The frame carries the window, seal and fittings of a dry cabinet's door. Datum: centre of its front face.

- Behind it, 25 mm back, is a cabinet front 300 mm wide and 503 mm high. The tops are level, and the door must clear the deck below.
- Pane: 278 x 487 x 2.5 mm, fitted from behind, its front face 10.5 mm back. The view must be at least 220 x 400 mm.
- A foam seal on the pane's back pushes it forward with 150 N, along a line of 268 x 471 mm centred 2 mm low.
- Hinges (left side) and latch keepers (right side) sit 150.5 mm above and 154.5 mm below centre. Their M3 screws are 12.5 mm back and 24 mm apart at the hinges, 17 mm back and 14 mm apart at the keepers.
- Handle: two M4 screws, 141 mm right, 48 mm above and below centre. Pull 70 N.
- At most one mould slide; 2,000 a year.

One ABS moulding, 299 x 499 x 22 mm with 3 mm outer walls, replaces a frame joined at four corners. It leaves 4 mm at the bottom to clear the deck. The sides carry 0.5° of draft.

The window is 246 x 445 mm. Its edge turns back as a wall that supports the pane 10.5 mm behind the front. A second, 2 mm rim stands under the foam, so the seal presses the pane onto a support and does not bend it. Short ribs round the inside centre the pane with 0.4 mm of play.

The eight M3 clearance holes in the sides would need slides on two sides of the mould. They are drilled afterwards. The handle's holes lie along the pull and are moulded.

The weak spot is stiffness: an ABS frame this slender bows under 150 N, and the seal has to allow for it.

CAD program (CadQuery, mm):

```python
"""Door frame. The origin is the centre of its back; the front face lies at Z = 22, X points right and Y up."""

from math import radians, tan
import cadquery as cq

WIDTH = 300
HEIGHT = 635
DECK_Z = 132
WALL, DRAFT = 3, 0.5                    # mouldings
SLOPE = tan(radians(DRAFT))
M3_CLEAR = 3.4
M4_CLEAR = 4.5
FRAME_Y = 25
FRONT_D = 45
CORNER_R = 4
WINDOW_R = 5
FRAME_H, FRAME_Z = HEIGHT - DECK_Z, (HEIGHT + DECK_Z) / 2
PANE_T = 2.5
DOOR_D, DOOR_GAP = 22, 4
DOOR = (WIDTH - 2 * (FRAME_Y + FRONT_D - DOOR_D) * SLOPE, FRAME_H - DOOR_GAP)     # its sides run on in the draft of the cabinet front
DOOR_Z = HEIGHT - DOOR[1] / 2
DOOR_WINDOW, REVEAL = (246, 445), 10.5
DOOR_PANE, PANE_SEAT = (278, 487), (263, 472)       # a key passes it to the handle's screws
PANE_PLAY, SIDE_RIBS, END_RIBS = 0.4, (-210, -100, 100, 210), (-90, 90)     # ribs that centre the pane
HANDLE_X = 141
HANDLE_PITCH = 96
FITTING_Z = (FRAME_Z - 152.5, FRAME_Z + 152.5)
HINGE_AT = (23.5, 11)
LEAF_HOLES = [(-11, -12), (-11, 12)]
KEEPER_END = 21.5
KEEPER_HOLES = [(-4.5, -7), (-4.5, 7)]


def grown(size, by):
    return size[0] + 2 * by, size[1] + 2 * by


def drafted(size, z0, z1, radius=0, angle=DRAFT, at=((0, 0),)):
    """A block that has its size at z0 and narrows toward z1."""
    outline = cq.Sketch().rect(*size)
    if radius:
        outline = outline.vertices().fillet(radius)
    plane = cq.Plane(origin=(0, 0, z0), xDir=(1, 0, 0), normal=(0, 0, z1 - z0))
    return cq.Workplane(plane).pushPoints(list(at)).placeSketch(outline).extrude(abs(z1 - z0), taper=angle)


def rim(opening, thickness, z0, z1, radius, angle=1):
    """A closed wall round an opening, thinning from its root at z0."""
    return drafted(grown(opening, thickness), z0, z1, radius + thickness, angle).cut(
        drafted(opening, z0, z1, radius, -angle)
    )


def side(sign):
    """The drafted side of the door: X back from the front face, Z outward."""
    origin = (sign * (WIDTH / 2 - (FRAME_Y + FRONT_D) * SLOPE), 0, DOOR_D)
    return cq.Plane(origin=origin, xDir=(sign * SLOPE, 0, -1), normal=(sign, 0, SLOPE))


def fitting_holes(sign, x, holes):
    """Clearance for the fittings' screws through a side wall."""
    points = [(x + dx, sign * (z - DOOR_Z + dz)) for z in FITTING_Z for dx, dz in holes]
    return (
        cq.Workplane(side(sign))
        .workplane(offset=1)
        .pushPoints(points)
        .circle(M3_CLEAR / 2)
        .extrude(-(WALL + 2))
    )


def door_moulding():
    inside, seat = DOOR_D - WALL, DOOR_D - REVEAL
    side_ribs = [(s * (DOOR_PANE[0] / 2 + PANE_PLAY + 4), y) for s in (-1, 1) for y in SIDE_RIBS]
    end_ribs = [(x, s * (DOOR_PANE[1] / 2 + PANE_PLAY + 2)) for s in (-1, 1) for x in END_RIBS]
    handle_holes = (
        cq.Workplane("XY", origin=(HANDLE_X, 0, inside))
        .rarray(1, HANDLE_PITCH, 1, 2)
        .circle(M4_CLEAR / 2)
        .extrude(WALL)
    )
    return (
        drafted(DOOR, 0, DOOR_D, CORNER_R).faces(">Z").edges().fillet(2)
        .cut(drafted(grown(DOOR, -WALL), 0, inside, CORNER_R - WALL).faces(">Z").edges().fillet(0.8))
        .union(rim(PANE_SEAT, 2, inside, seat, WINDOW_R))       # backs the pane under the gasket
        .union(drafted(grown(DOOR_WINDOW, WALL - 0.5), inside, seat, WINDOW_R + WALL, 1))
        .cut(drafted(DOOR_WINDOW, DOOR_D, seat, WINDOW_R, 1))
        .union(drafted((8, 1.6), inside, seat - PANE_T, at=side_ribs))
        .union(drafted((1.6, 4), inside, seat - PANE_T, at=end_ribs))
        .cut(handle_holes)
    )


door = (
    door_moulding()
    .cut(fitting_holes(-1, HINGE_AT[0], LEAF_HOLES))
    .cut(fitting_holes(1, KEEPER_END, KEEPER_HOLES))
)

result = door
```
